Two jaws of an underwater grabber must open and close together, though a servo drives only one. A pair of gears couples them; both should be the same part, so 80 a year.

- The jaws turn on fixed 5 mm pins, 20 mm apart. Each gear runs on a polymer bush, 7 mm outside, pressed into it.
- Each gear is fixed to its jaw's arm by two 2 mm spring pins, 6 mm ahead of and behind the pivot when the jaw points straight ahead.
- Height between arm and carrier: 11.25 mm, of which the bush's flange takes 1.
- A wall stands 11.5 mm behind the line of the pivots.
- Torque through the mesh: 2 N m in a normal grip, 3 N m when the servo stalls. Each jaw swings about 80°.
- No grease, open to sea water and sand.

Equal speeds and a 20 mm spacing give two gears of 20 teeth, module 1. Their tips reach 11 mm, 0.5 clear of the wall. A 10 mm face nearly fills the height.

In a grip the teeth carry 2 / 0.010 = 200 N. The flanks then see 190 x 2.5 x √(200 / (10 x 20) x 2) = 670 MPa, and about 820 at stall. Soft 316 would dent. 17-4PH, aged to H1025 at about 38 HRC, carries a normal grip; repeated stalls are to be tested. I go no harder, because this steel may then crack in sea water. Blank and pin holes are finished first, the teeth are hobbed, and ageing hardly moves them.

The pin holes are turned a quarter pitch, 4.5°, from a tooth's middle. Two identical gears then mesh tooth to gap with both jaws straight, provided that the same face of each is up; with one turned over, tooth meets tooth. Unmarked, the two faces would look alike, so the blank gets a drill point in one of them, 1 mm wide, 0.3 deep and 7 mm from the centre, clear of the bush's flange. The marked face is up when the teeth are hobbed, and on both gears it is fitted toward the carrier; there the mark can still be checked after pinning, until the carrier goes on. Between pin hole and tooth root 1.75 mm remain, and 1.5 to the bush.

The model, in build123d:

```python
"""Jaw gear."""

import math
from build123d import *

MODULE_M, TEETH, GEAR_T, BACKLASH = 1, 20, 10, 0.08  # gears that couple the jaws
PIVOT_D = 7
DOWEL_D = 2
DOWEL_R = 6
GEAR_PHASE = 90 / TEETH  # a quarter pitch, so that two gears of one kind mesh
MARK_D, MARK_DEPTH, MARK_R = 1, 0.3, 7  # drill point that tells the faces apart; it looks at the carrier on both gears


def polar(radius, angles):
    return [(radius * math.cos(math.radians(a)), radius * math.sin(math.radians(a))) for a in angles]


GEAR_PINS = polar(DOWEL_R, (90 - GEAR_PHASE, 270 - GEAR_PHASE))


def toothed_wheel(backlash, addendum):
    """Involute teeth, 20 degrees; the first stands on the x axis."""
    pitch, angle = MODULE_M * TEETH / 2, math.radians(20)
    base, root, tip = pitch * math.cos(angle), pitch - 1.25 * MODULE_M, pitch + addendum

    def flank(r, tooth, side):
        pressure = math.acos(min(base / r, 1))
        half = (math.pi * MODULE_M / 2 - backlash) / (2 * pitch) + math.tan(angle) - angle - math.tan(pressure) + pressure
        return polar(r, [360 * tooth / TEETH + side * math.degrees(half)])[0]

    radii = [base + (tip - base) * k / 4 for k in range(5)]
    with BuildSketch() as sketch:
        with BuildLine():
            for k in range(TEETH):
                for side in (-1, 1):
                    Line(flank(root, k, side), flank(base, k, side))
                    Spline([flank(r, k, side) for r in radii])
                RadiusArc(flank(tip, k, -1), flank(tip, k, 1), -tip)
                RadiusArc(flank(root, k, 1), flank(root, k + 1, -1), -root)
        make_face()
    return sketch.sketch


with BuildPart() as part:
    extrude(toothed_wheel(BACKLASH, MODULE_M), GEAR_T, dir=(0, 0, 1))
    Hole(PIVOT_D / 2)
    with Locations(*GEAR_PINS):
        Hole(DOWEL_D / 2)
    with Locations((MARK_R, 0)):
        Cone(MARK_D / 2, 0, MARK_DEPTH, align=(Align.CENTER, Align.CENTER, Align.MIN), mode=Mode.SUBTRACT)

result = part.part
```
